- One of two folding blades on a drone's rotor that turns anticlockwise, seen from above.
- Datum: the blade's pivot, 19 from the shaft; x outward. Blade tips sweep a 568 circle.
- Pivot: a 5 mm shoulder screw between two hub plates 7 apart. Two washers and a pressed wave washer, 0.5 each, share that gap.
- It folds 92° either way, until its flank meets a hub core whose face is 9.5 from the pivot.
- The pair lifts 62 N at most, at up to 5,800 rpm, on a motor that gives 1.7 N·m.
- Rain, grit, knocks in handling; crews replace blades often.
- 1,200 a year.

Spin sets the strength. The blade weighs about 32 g with its centre 127 mm from the shaft, so at 607 rad/s it pulls with 1.5 kN. The eye, 18 mm across and 5.5 thick with a 5.2 mm hole, has 70 mm² beside the hole: 21 MPa. Glass-filled nylon carries that and takes knocks. Blades are wear parts needed by the thousand, so they are moulded.

The 5.5 mm eye fills what the washers leave of the gap. Its 9 mm radius passes the hub core by 0.5.

From the eye the section widens to a 52 mm chord, 61 mm out, and narrows to 27 near the tip. The twist falls from 17° to 5°, which keeps the pitch near 160 mm along the blade. Thickness drops from 5.2 to 1.5 mm. Both edges end in a land at least 1 mm thick, so that the melt fills them and they don't chip. Bending at the neck still needs a spin test.

The part in FreeCAD (millimetres):

```python
"""Anticlockwise blade. Origin in the middle of its eye. hand 1 turns anticlockwise, seen from above."""

import FreeCAD as App
import Part
from FreeCAD import Vector

PIVOT_D = 5
EYE_R = 9
EYE_T = 5.5
SHANK_L = 15
BLADE_STEP = 12
BLADE_ROWS = [(13, 8.6, 0, -8.6, 0, 5.2, 0, 4.6), (25, 10, 0.6, -12, -1.6, 4.8, 0.4, 2.8), (37, 13.5, 1.8, -22, -7, 4.2, 1.6, 1.5), (49, 16.5, 2.8, -31, -12, 3.8, 2.4, 1),
              (61, 17, 3, -33, -12.2, 3.6, 2.4, 1), (109, 15.2, 2.6, -29, -6.6, 3.2, 1.6, 1), (157, 13.5, 2.2, -25, -3.4, 2.7, 1, 1), (205, 11.8, 1.8, -21, -1.8, 2.3, 0.7, 1),
              (253, 10, 1.4, -17, -1, 1.8, 0.5, 1), (265, 6, 1, -16, -0.9, 1.5, 0.4, 1)]


def spline(points):
    curve = Part.BSplineCurve()
    curve.interpolate(points)
    return curve.toShape()


def blade_line(row, hand, lift, shares=(0, 0.12, 0.35, 0.65, 1)):
    """Points from the leading to the trailing edge: on the back (lift 1), the camber line (0) or the face (-1)."""
    x, y0, z0, y1, z1, thick, camber, land = row
    swell = {0: 0, 0.12: 0.65, 0.35: 1, 0.65: 0.7, 1: 0}
    return [Vector(x, hand * (y0 + (y1 - y0) * f), z0 + (z1 - z0) * f + 4 * camber * f * (1 - f) + lift * (land + (thick - land) * swell.get(f, 0)) / 2) for f in shares]


def blade_rows():
    """Sections at even steps, so that the loft runs fair."""
    rows = BLADE_ROWS[:1]
    for a, b in zip(BLADE_ROWS, BLADE_ROWS[1:]):
        steps = (b[0] - a[0]) // BLADE_STEP
        rows += [tuple(u + (v - u) * (k + 1) / steps for u, v in zip(a, b)) for k in range(steps)]
    return rows


hand = 1

sections = []
for row in blade_rows():
    back, face = blade_line(row, hand, 1), blade_line(row, hand, -1)
    sections.append(Part.Wire([spline(back), Part.makeLine(back[-1], face[-1]), spline(face[::-1]), Part.makeLine(face[0], back[0])]))

# Eye and shank in one outline
z = -EYE_T / 2
eye_end = Part.Arc(Vector(0, EYE_R, z), Vector(-EYE_R, 0, z), Vector(0, -EYE_R, z)).toShape()
shank_sides = Part.makePolygon([Vector(0, -EYE_R, z), Vector(SHANK_L, -EYE_R, z), Vector(SHANK_L, EYE_R, z), Vector(0, EYE_R, z)])
eye = Part.Face(Part.Wire([eye_end] + shank_sides.Edges)).extrude(Vector(0, 0, EYE_T))

blade = eye.fuse(Part.makeLoft(sections, True, False, False, 8)).removeSplitter()
blade = blade.cut(Part.makeCylinder((PIVOT_D + 0.2) / 2, 2 * EYE_T, Vector(0, 0, -EYE_T)))

result = blade
Part.show(result)
```
